The two halves of a small pair of folding scissors need a pivot; 20,000 a year.

Datum: the plane where the halves meet, z = 0. The upper half is 1.1 mm thick with a 2.5 mm hole and must turn freely. The lower half is also 1.1 mm thick, has a 2.0 mm hole and must not turn on the pivot. Rock between the halves spoils the cut, so end play should stay near 0.01 mm, and assembly must not be able to tighten it.

Folded, the scissors lie in a knife handle. Its covers stand 1.65 mm from z = 0 on both sides, and the gaps for the pivot's ends take 3.5 mm across.

The thumb's 15 N, 20 mm behind the pivot, against a thread 6 mm in front of it, loads the pivot with 65 N. Damp and lint get in.

A plain rivet would squeeze both halves as it is peened, and the play would depend on the last blow. A shoulder takes that away. The upper half turns on a journal 2.46 mm across and 1.11 mm long, so its 0.01 mm of end play is ground in beforehand. The lower half sits on a 1.96 mm shank, and peening clamps it hard against the shoulder's step, 0.25 mm wide all round.

The load is small: 65 N on the 1.96 mm shank is about 22 MPa in shear. So 304 stainless wire does, soft enough to peen and safe in damp. It is cold headed, then the shoulder is ground to diameter and length.

The domed head is 3.2 mm across and 0.4 mm high, ending at z = 1.51. The peened tail is 2.7 mm across and 0.3 mm high, ending at -1.4. Both stay clear of the covers.

The model, in CadQuery:

```python
"""Rivet. A shoulder rivet. Its tail clamps the lower half against the shoulder, at z = 0, and the upper half stays free under the head."""

import math

import cadquery as cq

TOOL_T = 1.1
RIVET_HEAD_D = 3.2
RIVET_HEAD_H = 0.4
JOURNAL_D = 2.46
END_PLAY = 0.01
RIVET_D, RIVET_TAIL_D, RIVET_TAIL_H = 1.96, 2.7, 0.3

under, tail = TOOL_T + END_PLAY, -TOOL_T - RIVET_TAIL_H
top, brim = (0, under + RIVET_HEAD_H), (RIVET_HEAD_D / 2, under + RIVET_HEAD_H / 2)

# The domed head: its radius, and a point halfway along its arc
rise = top[1] - brim[1]
dome_r = (brim[0] ** 2 + rise**2) / (2 * rise)
half_angle = math.asin(brim[0] / dome_r) / 2
dome_mid = (dome_r * math.sin(half_angle), top[1] - dome_r * (1 - math.cos(half_angle)))

result = (
    cq.Workplane("XZ")
    .moveTo(0, tail)
    .lineTo(RIVET_TAIL_D / 2, tail)
    .lineTo(RIVET_TAIL_D / 2, -TOOL_T)
    .lineTo(RIVET_D / 2, -TOOL_T)
    .lineTo(RIVET_D / 2, 0)
    .lineTo(JOURNAL_D / 2, 0)
    .lineTo(JOURNAL_D / 2, under)
    .lineTo(RIVET_HEAD_D / 2, under)
    .lineTo(*brim)
    .threePointArc(dome_mid, top)
    .close()
    .revolve(360, (0, 0, 0), (0, 1, 0))
)
```
